Please design the eye that joins a hydraulic cylinder to a welded steel structure. The robot has two of them, one on the sliding mast base and one on the beam holder, so 80 a year. Take the pin's axis as datum. The cylinder ends in a fork with a 13 mm gap; its ears are 40 mm round, and the gap's floor lies 24 mm from the pin. The pin is 20 mm in diameter. The flat steel face that carries the eye lies 30 mm from the pin's axis: on the mast base it is on the side away from the cylinder, on the beam holder it runs beside the cylinder, parallel to it. The cylinder pulls with up to 12.2 kN and pushes with up to 20 kN. Everything gets wet and gritty.

This is a flat eye, so I laser-cut it from 12 mm S355 and weld its straight edge to the structure. In the 13 mm gap that leaves 0.5 mm on each side for plating, grit and slight misalignment.

The eye is 44 mm wide and ends 22 mm beyond the pin's axis, 2 mm short of the fork's floor. Its corners are rounded by 21 mm, so the end is almost a half circle and the fork can swing round it.

In pull, the section beside the hole is (44 − 20.2) × 12 = 286 mm², so 12.2 kN gives 43 MPa. In push, 20 kN on 20 × 12 mm of pin contact is 83 MPa. A sideways 20 kN bends the root with 600 N m, 155 MPa: fine for S355.

The hole is reamed to 20.2 mm, because a raw laser edge is rough and slightly tapered, and the pin would bear on only part of the 12 mm. It hardly turns there, since both cylinders work along straight slides.

The model, in CadQuery:

```python
"""Plated cylinder lug."""

import cadquery as cq

LUG_T, LUG_W, LUG_REACH, LUG_HOLE = 12, 44, 30, 20.2

result = (
    cq.Workplane("XY", origin=(-LUG_W / 2, 0, 0))
    .box(LUG_REACH + LUG_W / 2, LUG_W, LUG_T, centered=(False, True, False))
    .edges("|Z and <X")
    .fillet(21)
    .faces(">Z")
    .workplane(origin=(0, 0, 0))
    .hole(LUG_HOLE)
)
```
